Carry a 170 g gimbal camera in front of the upright nose wall of a drone, 60 a year. Measured from the wall's front face, on the centre line at the height of its two 3.4 mm holes (30 mm to each side), the camera's pan axis stands 58 mm ahead. Its four rubber dampers sit 16.5 mm up, at 41 and 75 mm ahead and 27 mm to each side; each has a 6 mm neck that grips a 1.5 mm thickness. The 26 mm pan motor passes down between them and must go in from the front. Below, the camera's arm sweeps a 53 mm radius about the pan axis. Cable grommets, 13 mm across, sit in the wall 52 mm to each side. Landings reach 6 g, in spray.

The damper necks call for a 1.5 mm sheet, so one bent angle does the job: a foot on the wall and a shelf 83 mm deep. It is laser-cut from 5052-H32, which takes the 1.5 mm inside bend cold, then anodised.

- **Strength:** at 6 g the camera weighs 10 N, 58 mm out. Over the full 82 mm width that gives 0.58 N m / 31 mm³ = 19 MPa at the bend.
- **Width:** 82 mm passes between the grommets, which leave 91 mm.
- **Slot:** a 36 mm slot, open at the front, lets the motor slide in and leaves 5 mm all round for it to sway on its dampers. Its closed end is a half circle about the pan axis.
- **Foot:** only 5 mm is free between the wall and the sweeping arm. The thin foot leaves room there for low screw heads in its two 3.4 mm holes.

The tips of the fork are rounded to 5 mm.

The part in FreeCAD (millimetres):

```python
"""Camera bracket, placed as on the drone: z is up and -y is ahead.

The wall's front face is at y = -354, its centre line at x = 0 and its two 3.4 mm holes at z = 510.
"""

import math
import FreeCAD as App
import Part
from FreeCAD import Vector

CLEAR = {3: 3.4, 4: 4.5, 5: 5.5, 6: 6.6, 8: 9}
Y = Vector(0, 1, 0)
BOTH = (1, -1)


def corners(x, y):
    return [(a * x, b * y) for a in BOTH for b in BOTH]


def pairs(*points):
    return [(side * x, y) for x, y in points for side in BOTH]


def line(a, b):
    return Part.LineSegment(a, b).toShape()


def arc(a, b, c):
    return Part.Arc(a, b, c).toShape()


WALL_IN = 3
BODY_FRONT = -357
WALL_FRONT = BODY_FRONT + WALL_IN
GIMBAL_Y = -412
BRACKET_T, BRACKET_R, BRACKET_W, BRACKET_Z, BRACKET_FOOT, BRACKET_FORK = 1.5, 1.5, 82, 525, 502, 36
DAMPERS = corners(27, 17)
DAMPER_NECK = 6
BRACKET_SCREWS = pairs((30, 510))
BRACKET_TIP, FORK_L, FORK_R = GIMBAL_Y - 25, 60, 5

top, outer = BRACKET_Z + BRACKET_T, BRACKET_R + BRACKET_T

# L section with its bend, drawn at the -x end
x0 = -BRACKET_W / 2
bend_y, bend_z = WALL_FRONT - outer, top - outer
diag = math.sqrt(0.5)
p = [Vector(x0, y, z) for y, z in (
    (WALL_FRONT, BRACKET_FOOT), (WALL_FRONT, bend_z), (bend_y, top), (BRACKET_TIP, top),
    (BRACKET_TIP, BRACKET_Z), (bend_y, BRACKET_Z), (WALL_FRONT - BRACKET_T, bend_z),
    (WALL_FRONT - BRACKET_T, BRACKET_FOOT))]
section = Part.Wire([
    line(p[0], p[1]),
    arc(p[1], Vector(x0, bend_y + outer * diag, bend_z + outer * diag), p[2]),
    line(p[2], p[3]),
    line(p[3], p[4]),
    line(p[4], p[5]),
    arc(p[5], Vector(x0, bend_y + BRACKET_R * diag, bend_z + BRACKET_R * diag), p[6]),
    line(p[6], p[7]),
    line(p[7], p[0]),
])
bracket = Part.Face(section).extrude(Vector(BRACKET_W, 0, 0))

# Fork opening, round at the gimbal and open at the tip
r = BRACKET_FORK / 2
a = Vector(r, GIMBAL_Y, BRACKET_Z)
b = Vector(-r, GIMBAL_Y, BRACKET_Z)
c = Vector(-r, GIMBAL_Y - FORK_L, BRACKET_Z)
d = Vector(r, GIMBAL_Y - FORK_L, BRACKET_Z)
fork = Part.Wire([arc(a, Vector(0, GIMBAL_Y + r, BRACKET_Z), b), line(b, c), line(c, d), line(d, a)])
cuts = [Part.Face(fork).extrude(Vector(0, 0, BRACKET_T))]
cuts += [Part.makeCylinder(DAMPER_NECK / 2, BRACKET_T, Vector(x, GIMBAL_Y + y, BRACKET_Z)) for x, y in DAMPERS]
bracket = bracket.cut(cuts)

# Upright edges at the tips of the fork
tips = [e for e in bracket.Edges
        if abs(e.CenterOfMass.y - BRACKET_TIP) < 1e-3 and abs(e.Length - BRACKET_T) < 1e-3]
bracket = bracket.makeFillet(FORK_R, tips)

bracket = bracket.cut([Part.makeCylinder(CLEAR[3] / 2, BRACKET_T, Vector(x, WALL_FRONT, z), -Y)
                       for x, z in BRACKET_SCREWS])

result = bracket
Part.show(result)
```
